Printed plastic creeps when a screw squeezes it, and these joints run at 50 °C. We want a small part round each M3 screw, so that the screw's force bypasses the plastic, which is only held. We need 144 a year.

Datum: the plane of the screw's countersunk head top; the aluminium bracket's face lies 7 mm below it. The bracket has a 4.2 mm hole round the thread. The head is 5.6 mm across, at 90°. Tightening gives 830 N. The leg then pulls the plastic against your part with up to 80 N. The plastic lies against the bracket. Its hole is 5.4 mm across for the first 5.02 mm from the bracket, and 7.2 mm beyond.

Screws are as close as 9.9 mm. In one place a flat lead passes between two that are 10 mm apart, and needs 4.5 mm of width over the last 3 mm before the bracket.

The screw's 830 N must go straight to the bracket, so this is a flanged tube exactly as long as the gap, 7 mm.

Its body is 5.2 mm across, which leaves 4.8 mm between two of them for the lead. The end stands on a narrow ring, from the bracket's 4.2 mm hole out to 5.0 mm inside a 0.1 mm bevel. That is 5.8 mm², so 830 N press it with 144 MPa. 6061-T6 bears that; plastic could not.

The flange holds the plastic. At 7 mm across it bears on about 16 mm², or 5 MPa under 80 N, and neighbours 9.9 mm apart stay clear. It is 2 mm thick because the countersink for the head is 1.5 mm deep. The bore is 3.2 mm.

I turn it from bar. The flange's underside and the end that stands on the bracket are cut in one chucking, since the distance between them sets how hard the plastic is nipped. It is 5.00 mm as drawn, which nips the plastic by 0.02 mm. A print's thickness can stray by more than that, so I measure the first prints, which one printer repeats, and set the lathe to 0.02 mm less than they have.

The part in build123d (millimetres):

```python
"""Sleeve. The flange's top lies on z = 0."""

from build123d import *

PAD_X = 44
SLEEVE_D, SLEEVE_BORE, SLEEVE_FLANGE_D, SLEEVE_FLANGE_T, SLEEVE_BEVEL = 5.2, 3.2, 7, 2, 0.1
CASE_WEB_X = 37
CSK_D = 6.2
SLEEVE_L = PAD_X - CASE_WEB_X
DOWN = (Align.CENTER, Align.CENTER, Align.MAX)

with BuildPart() as sleeve:
    Cylinder(SLEEVE_FLANGE_D / 2, SLEEVE_FLANGE_T, align=DOWN)
    Cylinder(SLEEVE_D / 2, SLEEVE_L, align=DOWN)
    chamfer(sleeve.edges().sort_by(Axis.Z)[0], SLEEVE_BEVEL)
    CounterSinkHole(SLEEVE_BORE / 2, CSK_D / 2, SLEEVE_L, 90)

result = sleeve.part
```
